A walking robot 475 mm tall needs a cover for the lower front of its trunk, 3,000 a year. It hides the hips from the front and closes the trunk from below. Heights count from the hip roll axes, distances ahead from the hip yaw axes.

- The chest above ends in an arc of 76 mm radius about a point 119 mm up on the centreline. Its skin there is about 50 mm ahead.
- The back shell meets the cover in the plane of the yaw axes, where the trunk is 57 mm to each side.
- The hips swing below height 25, up to 31.8 mm ahead at the height of their roll axes and 31.1 mm higher up.
- Two bearing housings, 26 mm across, come down to height 26 at 32 mm to each side.
- The frame offers two screw tubes at height 31.6, 10 mm to each side, ending 34 mm ahead. They are 7.4 mm across there and widen to 8.2 mm at their root. Their 2.2 mm screws come from behind and reach 6.5 mm farther.
- It takes knocks when the robot falls.

The cover carries nothing but knocks, so it is a PC-ABS moulding with a 1.8 mm wall, tough and good to look at without paint.

Its upper edge follows the chest's arc with a gap of 0.3 mm, which hides small errors between the two mouldings. Below, the skin runs down as an apron that narrows from 43 mm each side to a blunt point 3 mm under the hip roll axes. Everything behind the apron is cut away up to 32 mm ahead, so the hips turn freely: higher up they stay 0.9 mm behind it, and at the height of their roll axes they reach farthest ahead 32 mm to each side, where the apron is only 13 mm to each side.

A shelf 1.5 to 2.3 mm thick closes the trunk just above the hips. Two half-round cut-outs of 26.6 mm let the bearing housings through with 0.3 mm to spare. Under the frame's screw tubes the shelf leaves 0.23 mm at their root and 0.34 mm at their end. Set 0.2 mm higher, it would leave only 0.03 and 0.14 mm, less than two mouldings scatter. Its underside still stays 0.4 mm above the hips.

Two 5 mm bosses stand on the inside of the front and meet the frame's screw tubes. Screws from behind leave the front clean. The bosses, the shelf and the cut-outs all open toward the back.

CAD program (build123d, mm):

```python
"""Pelvis. X points up from the hip roll axes, Y across, Z ahead from the hip yaw axes."""

import functools
import math
from bisect import bisect
from itertools import accumulate
from build123d import *

HIP_X = 32
SHOULDER_Z = 126
HIP_HORN_Z, SHOULDER_HORN_X, NECK_HORN_Z = 32, 51, 149
WALL = 1.8
DRAFT = 0.7
BOSS_D = 5
PILOT_D = 1.8
FAR = 70  # beyond every shell
HORN_FACE = 20
HUB_BEARING = (17, 23, 4)
HUB_GAP = 0.5
SHOULDER_HOLE = 29
LEAD_HOLE = 36
TRUNK = [(-6, 50, 40, 50), (14, 55, 45, 50), (32, 57, 48, 51), (52, 56, 51, 51), (72, 54.5, 53, 52), (92, 57, 55, 53), (110, 61, 57, 54), (126, 63, 56, 54), (139, 59.5, 51, 50), (150, 46, 43, 41), (158, 33, 33, 32), (164, 23, 24, 24)]
KEEL = {92: 2.2, 110: 1.9, 126: 1.9, 139: 2.2}  # the breast is more pointed than belly and shoulders
TRUNK_ROWS = [(x, -half, half, -back, chest, (KEEL.get(x, 2.4), 4), 0) for x, half, chest, back in TRUNK]
TRUNK_FLOOR, TRUNK_TOP, BACK_FLAT, APRON_Z = 25.5, 161, 47, 32
CROTCH = [(TRUNK_FLOOR, 43, 8), (14, 20, 14), (-3, 11, 5)]
CHEST_CREASE, CHEST_SLOPE = (105.5, 56.5), 29.5
SMILE_X = 43
SMILE_R = 76
SEAM_GAP = 0.3
FRAME_WALL = 1.5
PELVIS_SCREWS, PELVIS_MEET = [(31.6, -10), (31.6, 10)], 34


def section(x, y0, y1, z0, z1, n, mid, slope, side):
    """The outline across X at x: y0 to y1 wide at height mid, z0 to z1 high. n: 2 an ellipse, 3 full, 6 nearly square; (above, below) if they differ. Both halves lean in from mid by slope, the draft."""
    y, half, edges = (y0 + y1) / 2, (y1 - y0) / 2, []
    for high, power in zip((z1 - mid, z0 - mid), n if isinstance(n, tuple) else (n, n)):
        if abs(high) < 1e-6:
            edges.append(Edge.make_line((x, y1, mid), (x, y0, mid)))
            continue
        lean = min(slope * abs(high), 0.6 * half)
        turns = [k * math.pi / 400 for k in range(401)]
        rise = [abs(math.sin(t)) ** (2 / power) if 0 < k < 400 else 0 for k, t in enumerate(turns)]
        fine = [Vector(x, y + (half - lean * r) * math.copysign(abs(math.cos(t)) ** (2 / power), math.cos(t)), mid + high * r) for t, r in zip(turns, rise)]
        run = [0, *accumulate((b - a).length for a, b in zip(fine, fine[1:]))]
        spots = [(bisect(run, s := run[-1] * k / 12) - 1, s) for k in range(1, 12)]
        points = [fine[0], *(fine[i] + (fine[i + 1] - fine[i]) * ((s - run[i]) / (run[i + 1] - run[i])) for i, s in spots), fine[-1]]
        ways = [Vector(0, -lean, way * high).normalized() * (run[-1] / 12) for way in (1, -1)]
        edges.append(Edge.make_spline(points, ways, parameters=list(range(13)), scale=False))
    return Wire([edges[side < 0], Edge.make_line((x, y0, mid), (x, y1, mid))] if side else edges)


def rounded(s, depth, how):
    """Rows that close the end s over depth: a "dome", a barrel about "y" or "z" (which narrows at its tip, for draft), or "flat" with an edge of that radius."""
    x, y0, y1, z0, z1, n, mid = s
    y, out = (y0 + y1) / 2, []
    for f in (0.12, 0.2, 0.3, 0.4, 0.5, 0.6, 0.7, 0.8, 0.87, 0.93, 0.97, 0.99, 1):
        fy, fz = {"dome": (f, f), "y": (1, f), "z": (f, 1 - (1 - f) ** 4 * 1.3), "flat": (1, 1)}[how]
        edge = abs(depth) * (1 - f) * (how == "flat")
        out.append((x + depth * (1 - math.sqrt(1 - f * f)), y + (y0 - y) * fy + edge, y + (y1 - y) * fy - edge, mid + (z0 - mid) * fz + edge, mid + (z1 - mid) * fz - edge, n, mid))
    return out


def even(rows):
    """Rows at even steps, on curves that pass through the given ones and never overshoot them: a loft through uneven sections bulges."""
    flat = [(*r[:5], *(r[5] if isinstance(r[5], tuple) else (r[5], r[5])), r[6]) for r in rows]
    steps = [math.hypot(b[0] - a[0], max(abs(v - u) for u, v in zip(a[1:5], b[1:5]))) for a, b in zip(flat, flat[1:])]
    rates = [[(v - u) / h for u, v in zip(a, b)] for a, b, h in zip(flat, flat[1:], steps)]
    slopes = [rates[0], *([2 * p * q / (p + q) if p * q > 0 else 0 for p, q in zip(a, b)] for a, b in zip(rates, rates[1:])), rates[-1]]
    out, count = [], min(max(round(sum(steps) / 8), 18), 26)
    for i in range(count):
        s, k = i * sum(steps) / (count - 1), 0
        while k < len(steps) - 1 and s > steps[k]:
            s, k = s - steps[k], k + 1
        t, h = s / steps[k], steps[k]
        r = [(1 + 2 * t) * (1 - t) ** 2 * a + t * (1 - t) ** 2 * h * p + t * t * (3 - 2 * t) * b + t * t * (t - 1) * h * q for a, b, p, q in zip(flat[k], flat[k + 1], slopes[k], slopes[k + 1])]
        out.append((*r[:5], (r[5], r[6]), r[7]))
    return out


def laid(rows, wall, start, end, past):
    rows = [(*r[:5], r[5] if len(r) > 5 else 2.5, r[6] if len(r) > 6 else (r[3] + r[4]) / 2) for r in rows]
    if wall:
        slope = lambda k, i: (rows[min(k + 1, len(rows) - 1)][i] - rows[max(k - 1, 0)][i]) / (rows[min(k + 1, len(rows) - 1)][0] - rows[max(k - 1, 0)][0])
        rows = [(r[0], *(r[i] + wall * math.hypot(1, slope(k, i)) * (1 if i % 2 else -1) for i in range(1, 5)), *r[5:]) for k, r in enumerate(rows)]
    for way, how in ((1, start), (-1, end)):
        first, rest = (rows[0], rows[1:]) if way > 0 else (rows[-1], rows[-2::-1])
        first = (first[0] + way * (wall if how else -past * bool(wall)), *first[1:])
        rows = ((rounded(first, way * max(how[0] - wall, 1), how[1]) if how else [first]) + rest)[::way]
    return even(rows)


def body(rows, wall=0.0, start=None, end=None, side=0, past=1.0, draft=1.5, at=Plane.XY):
    """A smooth solid along X through rows (x, y0, y1, z0, z1, n, mid); n and mid may be left off; mid = z0 (a flat bottom) is for solid bodies with square or dome ends only.
    start, end: (depth, "dome", "y", "z" or "flat") closes that end inside the first or last x, round or with an edge radius, and the next row lies further in than depth; None cuts it square and leaves it open.
    With wall: the room inside, which runs past an open end. side: 1 or -1 gives only what lies above or below mid; a room then reaches 1 past it, so that a half shell is the one less the other. at: where X, Y and Z lie."""
    rows = [(*r[:6], r[6] - side * bool(wall)) for r in laid(rows, wall, start, end, past)]
    near = [(rows[max(k - 1, 0)], rows[min(k + 1, len(rows) - 1)]) for k in range(len(rows))]
    steep = [min(math.hypot(1, max(abs(b[1] - a[1]), abs(b[2] - a[2])) / (b[0] - a[0])), 4) for a, b in near]
    return Solid.make_loft([at * section(*r, math.tan(math.radians(draft)) * s, side) for r, s in zip(rows, steep)])


X, Y, Z = Vector(1, 0, 0), Vector(0, 1, 0), Vector(0, 0, 1)


def peg(at, d, z0, z1, draft=0.0):
    """A round along Z, d across at z0, that narrows toward z1 by the draft; a negative draft widens it."""
    end = d / 2 - abs(z1 - z0) * math.tan(math.radians(draft))
    plane = Plane((*tuple(at)[:2], z0), (1, 0, 0), (0, 0, 1 if z1 > z0 else -1))
    return Solid.make_cone(d / 2, end, abs(z1 - z0), plane) if draft else Solid.make_cylinder(d / 2, abs(z1 - z0), plane)


def outline(corners, z=0.0, inset=0.0):
    """A closed line at height z through corners (x, y) or (x, y, radius), set in by inset."""
    points = [Vector(c[0], c[1], z) for c in corners]
    way = math.copysign(1, sum(a.cross(b).Z for a, b in zip(points, points[1:] + points[:1])))
    bends = []
    for k, corner in enumerate(corners):
        into, out = (points[k] - points[k - 1]).normalized(), (points[(k + 1) % len(points)] - points[k]).normalized()
        turn = math.atan2(into.cross(out).Z, into.dot(out))
        tip = points[k] + Vector(0, 0, way).cross(into + out) * inset / (1 + into.dot(out))
        if len(corner) > 2 and corner[2]:
            radius = max(corner[2] - inset * way * math.copysign(1, turn), 0.3)
            reach = radius * math.tan(abs(turn) / 2)
            bends.append((tip - into * reach, tip + (out - into).normalized() * radius * (1 / math.cos(turn / 2) - 1), tip + out * reach))
        else:
            bends.append((tip,))
    edges = []
    for bend, after in zip(bends, bends[1:] + bends[:1]):
        edges += [Edge.make_three_point_arc(*bend)] if len(bend) > 1 else []
        edges.append(Edge.make_line(bend[-1], after[0]))
    return Wire(edges)


def prism(corners, z0, z1, inset=0.0, draft=0.0):
    """The outline drawn from z0 to z1, narrowing that way by the draft."""
    if not draft:
        return Solid.extrude(Face(outline(corners, z0, inset)), (0, 0, z1 - z0))
    lean = abs(z1 - z0) * math.tan(math.radians(draft))
    return Solid.make_loft([outline(corners, z0, inset), outline(corners, z1, inset + lean)], ruled=True)


def oblong(x0, x1, y0, y1, radius=0):
    return [(x0, y0, radius), (x1, y0, radius), (x1, y1, radius), (x0, y1, radius)]


def both_sides(half):
    """A closed outline from the corners of its half at +Y."""
    return half + [(c[0], -c[1], *c[2:]) for c in half[::-1]]


def fused(shapes):
    return Compound(functools.reduce(lambda a, b: Compound(a.fuse(b).solids()), shapes).solids())


def without(shape, tools):
    return functools.reduce(lambda a, b: Compound(a.cut(b).solids()), tools, shape)


def common(a, b):
    return Compound(a.intersect(b).solids())


def rib(x0, x1, y0, y1, tip, root, radius=0):
    """A rib or pocket that widens from tip to root."""
    return prism(oblong(x0, x1, y0, y1, radius), tip, root, draft=-0.5)


def room(inner, features, holes=()):
    """What the core leaves empty: the inner skin less bosses and ribs, which have their own holes and pockets."""
    return without(inner, [without(fused(features), holes)])


def bosses(spots, meet, side):
    return [peg(at, BOSS_D, meet, side * FAR, -DRAFT) for at in spots]


def pilots(spots, meet, side):
    return [peg(at, PILOT_D, meet, side * FAR, DRAFT) for at in spots]


def frame(origin, x_dir, z_dir):
    return Location(Plane(origin, x_dir, z_dir))


HIP_YAW_SERVOS = [frame((HIP_HORN_Z + HORN_FACE, s * HIP_X, 0), -s * Y, -X) for s in (-1, 1)]
SHOULDER_SERVOS = [frame((SHOULDER_Z, s * (SHOULDER_HORN_X - HORN_FACE), 0), -X, s * Y) for s in (-1, 1)]
NECK_SERVO = frame((NECK_HORN_Z - HORN_FACE, 0, 0), Z, X)
HUB_FOOT = HORN_FACE + HUB_GAP
HUB_END = HUB_FOOT + HUB_BEARING[2] + 1.2
HUB_HOUSING_D = HUB_BEARING[1] + 2 * FRAME_WALL


@functools.cache
def trunk_skin(side, wall=0.0):
    """The chest has a sloping facet under the neck and a pointed apron; the back has a flat for display and door."""
    plan = both_sides([(TRUNK_TOP, FAR), (TRUNK_FLOOR, FAR), *(CROTCH if side > 0 else [])])
    skin = common(body(TRUNK_ROWS, wall, side=side), prism(plan, -2 * side, FAR if side > 0 else wall - BACK_FLAT, wall, DRAFT))
    facet = Pos(CHEST_CREASE[0], 0, CHEST_CREASE[1]) * Rot(0, CHEST_SLOPE, 0) * prism(oblong(-30, 100, -100, 100), -wall, 30)
    return without(skin, [facet]) if side > 0 else skin


def smile(gap=0.0):
    """The curved seam between chest and pelvis cover."""
    return peg((SMILE_X + SMILE_R, 0), 2 * (SMILE_R + gap) + 1, -2, FAR, 0.6)


def trunk_notches(side):
    """Half holes for the five hubs. Only the two at the hips cut this cover, and they clear just the bearing housings."""
    holes = [place * peg((0, 0), SHOULDER_HOLE, HUB_END, HUB_END + 14) for place in SHOULDER_SERVOS]
    holes += [place * peg((0, 0), HUB_HOUSING_D + 0.6 if side > 0 else LEAD_HOLE, HORN_FACE + 2, HUB_END + 3) for place in HIP_YAW_SERVOS]
    return holes + [NECK_SERVO * peg((0, 0), LEAD_HOLE, HUB_END + 2, HUB_END + 14)]


def hip_room():
    """Behind the apron the hips turn."""
    return rib(-20, TRUNK_FLOOR - 0.1, -FAR, FAR, APRON_Z, -2)


floor = rib(TRUNK_FLOOR + 0.25, TRUNK_FLOOR + 1.75, -FAR, FAR, -1.5, FAR)  # between the hips and the frame's screw tubes
with BuildPart() as pelvis:
    add(trunk_skin(1))
    add(room(trunk_skin(1, WALL), [floor, *bosses(PELVIS_SCREWS, PELVIS_MEET, 1)], pilots(PELVIS_SCREWS, PELVIS_MEET, 1)), mode=Mode.SUBTRACT)
    add([smile(SEAM_GAP), hip_room(), *trunk_notches(1)], mode=Mode.SUBTRACT)

result = pelvis.part
```
